Each AA cell in a toy's motor box needs a spring contact at its front end. Datum: x from the nominal end of the cell, positive along it; z up from the deck that the contact lies on; mm.
- The cell's axis is at z −8.7, below the deck.
- The contact passes down through a slot 5.4 wide, from x −2.3 to 1.5.
- A stud of 2.0 stands on the deck at x 6.5. A post 4.8 across presses down round it once the box is closed.
- Contact force about 3.5 N at a usual cell's plus end, which pushes the contact back 0.9, and 6 N at its minus end, at 1.5; at least 2 N on the shortest, at 0.65.
- Up to 1 A. A lead or a fuse is soldered on above the deck, beyond the post.
- 60,000 a year, fitted by hand.

A coil spring would need a separate plate to solder to. A bent strip is spring, contact and terminal in one, so I stamp it from nickel-plated spring steel, 5 wide and 0.3 thick, with almost no waste.

The foot lies on the deck, with a 2.1 hole for the stud, and runs on to x 13.5 for soldering. At the other end the strip turns down through 100°, leans toward the cell, and turns back 40° at the crest so that a cell slides in over a round edge.

The leaf alone would give about 10 N/mm, too stiff for the spread in cell length. The foot between bend and post bends with it, which by estimate brings the rate down to 4. At 6 N the root sees 6 x 8.7 / 0.075 = 696 MPa. The shape is drawn pressed back by 4°; free, the crest stands 0.6 + 8.7 tan 4° = 1.2 past the cell's end.

The model, in FreeCAD:

```python
"""Cell contact."""

import FreeCAD as App
import Part
from FreeCAD import Vector
from math import cos, radians, sin

DECK = 3.5
CELL_Z = -5.2
STRIP, LEAF, BEND_R = 0.3, 5, 1.2
LEAF_BEND = 100
TIP_BEND = 40
LEAF_TIP = 2.2
LEAF_PRELOAD = 0.6
STUD_HOLE = 2.1
CONTACT_FOOT, CONTACT_STUD = 13.5, 6.5  # from the cell's end; the foot springs with the leaf as far as its post


def leaf_path():
    """The straight length from the foot's bend to the crest's, and the x at which the foot's bend begins."""
    lean = radians(LEAF_BEND - 90)
    outer = BEND_R + STRIP
    length = (DECK - CELL_Z - BEND_R - (BEND_R + outer) * sin(lean)) / cos(lean)
    return length, LEAF_PRELOAD - outer + (BEND_R + outer) * cos(lean) - length * sin(lean)


def polar(radius, angle):
    """A vector in the XZ plane, its angle in degrees from +x towards +z."""
    return Vector(radius * cos(radians(angle)), 0, radius * sin(radians(angle)))


def bend(centre, radius, start, end):
    return Part.Arc(
        centre + polar(radius, start),
        centre + polar(radius, (start + end) / 2),
        centre + polar(radius, end),
    ).toShape()


def leaf(foot):
    length, start = leaf_path()
    outer = BEND_R + STRIP
    lean = LEAF_BEND - 90
    tip = lean - TIP_BEND
    root = Vector(start, 0, -BEND_R)
    crest = root + polar(BEND_R + outer, 180 + lean) + polar(length, lean - 90)
    end = crest + polar(LEAF_TIP, tip - 90)

    profile = Part.Wire([
        Part.makeLine(Vector(foot, 0, STRIP), Vector(start, 0, STRIP)),
        bend(root, outer, 90, 180 + lean),
        Part.makeLine(root + polar(outer, 180 + lean), crest + polar(BEND_R, lean)),
        bend(crest, BEND_R, lean, tip),
        Part.makeLine(crest + polar(BEND_R, tip), end + polar(BEND_R, tip)),
        Part.makeLine(end + polar(BEND_R, tip), end + polar(outer, tip)),
        Part.makeLine(end + polar(outer, tip), crest + polar(outer, tip)),
        bend(crest, outer, tip, lean),
        Part.makeLine(crest + polar(outer, lean), root + polar(BEND_R, 180 + lean)),
        bend(root, BEND_R, 180 + lean, 90),
        Part.makeLine(Vector(start, 0, 0), Vector(foot, 0, 0)),
        Part.makeLine(Vector(foot, 0, 0), Vector(foot, 0, STRIP)),
    ])
    profile.translate(Vector(0, -LEAF / 2, 0))
    return Part.Face(profile).extrude(Vector(0, LEAF, 0))


def make_cell_contact():
    hole = Part.makeCylinder(STUD_HOLE / 2, 3 * STRIP, Vector(CONTACT_STUD, 0, -STRIP))
    return leaf(CONTACT_FOOT).cut(hole)


result = make_cell_contact()
Part.show(result)
```
